- The core of a push-pull fibre plug: it latches in the adapter and holds the sprung ferrule. x runs from the nose toward the cord.
- Adapter: its sleeve needs a recess 4.8 mm across and 4.4 mm deep. Its side catches hook behind faces at x = 5.4, 6.75 mm across and 3.9 mm high.
- Ferrule holder: hexagon 3.7 mm across flats, x = 5.8 to 9.8, front corners coned; slides back 1.0 mm. The ferrule is 2.5 mm.
- Rear body: 4.6 mm round from x = 10.8. Its square collar, 4.7 mm across flats and 5.6 mm across corners, lies at x = 14.4 to 16.2.
- Outer grip: bore 5.7 × 5.8 mm before x = 5.4, 7.0 × 5.8 mm behind, with side windows from x = 2.4 to 10.0. It slides back 2.0 mm, and pushes forward with their rear edges, 2.5 mm high.
- Pull 50 N. PEI and unfilled PBT aren't stocked.
- 400,000 a year.

Snaps and thin walls in one piece call for a tough resin that flows well, so it is moulded in flame-retardant PA6. The nose is 5.5 × 5.6 mm round a 4.9 mm recess, which leaves only 0.30 mm at the sides. The ridges for the catches stand behind the recess, where the wall is thick.

A hexagonal pocket, 3.9 mm across flats, guides the holder from its shoulder at x = 5.8. Slits above and below, from x = 8.0 to the back, make two long arms. These spread over the rear body's collar, whose corners then drop into side windows 2.8 mm high. At 50 N they press on the windows' edges with about 33 MPa.

Tabs 7.7 mm across, with a ramp in front and a square face at x = 10.0, let the grip snap on and then take its push. The mould halves form ridges, tabs and windows; two cores meet at the holder's shoulder. The gate lies in a groove 0.5 mm deep, so its stub can't rub on the grip.

The model, in FreeCAD:

```python
"""SC inner housing."""

import math
import FreeCAD as App
import Part
from FreeCAD import Vector

DRAFT = 0.5
SLOPE = math.tan(math.radians(DRAFT))
FERRULE_TRAVEL = 1.0
EDGE, SEAT_PLAY, SLIDE_PLAY = 0.15, 0.1, 0.2  # small chamfers, and play in hidden seats and guides
SNAP_PLAY = 0.1  # a snap goes so far past its catch before anything bottoms
LEAD_IN = 0.6  # length of the cone on the hexagon's front corners
SC_CATCH = 5.4
SC_HEX, SC_FLANGE = 3.7, (5.8, 9.8)
SC_BODY_FRONT = SC_FLANGE[1] + FERRULE_TRAVEL
SC_BODY_D = 4.6
SC_COLLAR = (14.4, 15.6, 16.2)
SC_INNER_H, SC_INNER_CORNER, SC_NOSE_W, SC_NECK_W, SC_INNER_W = 5.6, 0.5, 5.5, 5.2, 6.8
SC_NECK_END, SC_SHOULDER = 7.5, 8.3
SC_INNER_L = 17.5
SC_RIDGE_W, SC_RIDGE_H, SC_RIDGE_L = 6.75, 3.9, 1.0
SC_TAB_W, SC_TAB_H, SC_TAB = 7.7, 2.3, (SC_SHOULDER, 9.5, 10.0)  # lead-in, crest, catch
SC_RECESS_D, SC_RECESS_L, SC_THROAT_D = 4.9, 4.4, 3.0
SC_SLIT_W, SC_SLIT_FRONT, SC_COLLAR_WINDOW_H = 3.2, 8.0, 2.8  # long arms, which spread over the collar
SC_GATE, SC_GATE_RECESS, SC_GATE_RECESS_L = 5.25, 0.5, 1.0  # the gate's stub lies below the face that the grip slides on
SC_GRIP_W = 8.9
SC_GRIP_H = 7.3

X_AXIS = Vector(1, 0, 0)


def flat_face(points):
    """A flat face from its corners."""
    return Part.Face(Part.makePolygon([*points, points[0]]))


def half_section(*corners):
    """Half the section of a round piece."""
    return flat_face([Vector(x, d / 2, 0) for x, d in corners])


def both_sides(*corners):
    """An outline from (x, width) corners, symmetric about X."""
    points = [(x, w / 2) for x, w in corners] + [(x, -w / 2) for x, w in corners[::-1]]
    return flat_face([Vector(x, y, 0) for x, y in points])


def plate(outline, h):
    """A plate of height h, with the outline at mid-height."""
    return outline.translated(Vector(0, 0, -h / 2)).extrude(Vector(0, 0, h))


def centred_box(x, length, w, h):
    """A box that starts at x and is centred on the X axis."""
    return Part.makeBox(length, w, h, Vector(x, -w / 2, -h / 2))


def flat_sided(*sections):
    """A solid with flat sides through (x, section) pairs."""
    rings = [[Vector(x, y, z) for y, z in section] for x, section in sections]
    faces = [flat_face(rings[0]), flat_face(rings[-1])]
    for a, b in zip(rings, rings[1:]):
        faces += [flat_face([a[i - 1], a[i], b[i], b[i - 1]]) for i in range(len(a))]
    return Part.makeSolid(Part.makeShell(faces))


def crowned(w, h, corner):
    """A section with chamfered corners; top and bottom fall away from the parting by the draft."""
    top = h / 2 - (w / 2 - corner) * SLOPE
    side = [(w / 2 - corner, top), (w / 2, top - corner), (w / 2, corner - top), (w / 2 - corner, -top)]
    return [(0, h / 2), *side, (0, -h / 2), *[(-y, -z) for y, z in side]]


def hexagon(across):
    """A hexagon from its width across flats, with flats at the sides."""
    r = across / math.sqrt(3)
    angles = [math.radians(30 + 60 * i) for i in range(6)]
    return [(r * math.cos(a), r * math.sin(a)) for a in angles]


def cross_window(span, h):
    """A window through both side walls."""
    return centred_box(span[0], span[1] - span[0], 2 * SC_GRIP_W, h)


def corner_chamfer(front, across):
    """The cone that leads a hexagon into its pocket."""
    return (front, across - EDGE), (front + LEAD_IN, across - EDGE + 2 * LEAD_IN)


def sc_inner_room():
    """Recess for the adapter's sleeve, hexagon pocket, the bore that takes the rear body, and the slit between the arms."""
    floor = SC_BODY_FRONT - SNAP_PLAY
    recess = half_section(
        (0, 0), (0, SC_RECESS_D), (SC_RECESS_L, SC_RECESS_D - 2 * SLOPE * SC_RECESS_L),
        (SC_RECESS_L, SC_THROAT_D), (SC_FLANGE[0], SC_THROAT_D), (SC_FLANGE[0], 0),
    ).revolve(Vector(0, 0, 0), X_AXIS, 360)
    depth = floor - SC_FLANGE[0]
    pocket = flat_sided(
        (SC_FLANGE[0], hexagon(SC_HEX + SLIDE_PLAY)),
        (floor, hexagon(SC_HEX + SLIDE_PLAY + 2 * SLOPE * depth)),
    )
    # the pocket's corners follow the holder's chamfer, and leave a wall at the gate's groove
    corners = half_section(
        *corner_chamfer(SC_FLANGE[0], SC_HEX + SLIDE_PLAY), (SC_FLANGE[0], 2 * SC_HEX)
    ).revolve(Vector(0, 0, 0), X_AXIS, 360)
    bore_r, bore_l = (SC_BODY_D + SEAT_PLAY) / 2, SC_INNER_L - floor
    bore = Part.makeCone(bore_r, bore_r + SLOPE * bore_l, bore_l, Vector(floor, 0, 0), X_AXIS)
    slit = plate(
        both_sides((SC_SLIT_FRONT, SC_SLIT_W - 2 * SLOPE * (SC_INNER_L - SC_SLIT_FRONT)), (SC_INNER_L, SC_SLIT_W)),
        SC_GRIP_H,
    )
    front_edges = [
        e for e in slit.Edges
        if e.CenterOfMass.x < SC_SLIT_FRONT + 0.001 and e.BoundBox.ZLength > SC_GRIP_H / 2
    ]
    slit = slit.makeFillet(0.4 * SC_SLIT_W, front_edges)
    return recess.fuse(pocket.cut(corners)).fuse(bore).fuse(slit)


lead, crest, catch = SC_TAB
nose_section = crowned(SC_NOSE_W, SC_INNER_H, SC_INNER_CORNER)
neck_section = crowned(SC_NECK_W, SC_INNER_H, SC_INNER_CORNER)
inner_section = crowned(SC_INNER_W, SC_INNER_H, SC_INNER_CORNER)
nose = flat_sided((0, nose_section), (SC_CATCH, nose_section))
body = flat_sided(
    (SC_CATCH, neck_section),
    (SC_NECK_END, neck_section),
    (SC_SHOULDER, inner_section),
    (SC_INNER_L, inner_section),
)
# ridges for the adapter's catches
ridges = centred_box(SC_CATCH - SC_RIDGE_L, SC_RIDGE_L, SC_RIDGE_W, SC_RIDGE_H)
# tabs that hold the grip
tabs = plate(both_sides((lead, SC_INNER_W), (crest, SC_TAB_W), (catch, SC_TAB_W)), SC_TAB_H)
# groove for the gate, under the thick wall behind the recess
groove = Part.makeBox(
    SC_GATE_RECESS_L, SC_INNER_W, 2 * SC_GATE_RECESS,
    Vector(SC_GATE - SC_GATE_RECESS_L / 2, -SC_INNER_W / 2, -SC_INNER_H / 2 - SC_GATE_RECESS),
)

result = (
    nose.fuse(body)
    .fuse(ridges)
    .fuse(tabs)
    .cut(sc_inner_room())
    .cut(cross_window((SC_COLLAR[0], SC_COLLAR[2]), SC_COLLAR_WINDOW_H))
    .cut(groove)
    .removeSplitter()
)
Part.show(result)
```
